Four of these contacts stand in the battery floor of a 6 V corkscrew, 1,200,000 a year. Each passes through a 2.97 mm hole in a glass-filled nylon floor 2.5 mm thick; on top it meets either an AA cell's plus pip, up to 5.5 mm across, or the end coil of a 5.6 mm spring that is soldered to it, and underneath it needs a tail for a soldered wire or a 0.8 mm fuse lead. It carries up to 3.8 A and is pressed down with 4.5 N in a kitchen's damp air.

Brass suits a contact that must conduct, solder and be formed cheaply, and at over a million a year it is cold headed from wire in one blow. Nickel plating keeps the contact face clean in damp air.

The shank is 3 mm thick, so it presses into the 2.97 mm hole and holds without a nut. At 4.5 mm long it leaves a 2 mm tail under the floor for solder.

The head is 7.4 mm across and rests on the floor, which takes the spring force. Its top has a cup 5.9 mm wide and 0.4 mm deep. One shape serves both duties: the cup takes the plus pip, or it centres the 5.6 mm spring and keeps its solder in place. Under the cup 0.6 mm of brass remains. The profile has no undercut, so it leaves the heading die freely.

The part in OpenSCAD (millimetres):

```openscad
// Stud.

$fn = 96;

stud_d = 3;
stud_l = 4.5;
stud_head_d = 7.4;
stud_head_t = 0.6;
cup_d = 5.9;
cup_h = 0.4;

// The cup in the head takes a cell's plus pip, or a spring's end coil and its solder.
module stud_profile() {
    rim = stud_head_t + cup_h;
    polygon([
        [0, -stud_l],
        [stud_d / 2 - 0.3, -stud_l],
        [stud_d / 2, 0.5 - stud_l],
        [stud_d / 2, 0],
        [stud_head_d / 2, 0],
        [stud_head_d / 2, rim],
        [cup_d / 2 + 0.1, rim],
        [cup_d / 2, stud_head_t],
        [0, stud_head_t]
    ]);
}

rotate_extrude() stud_profile();
```
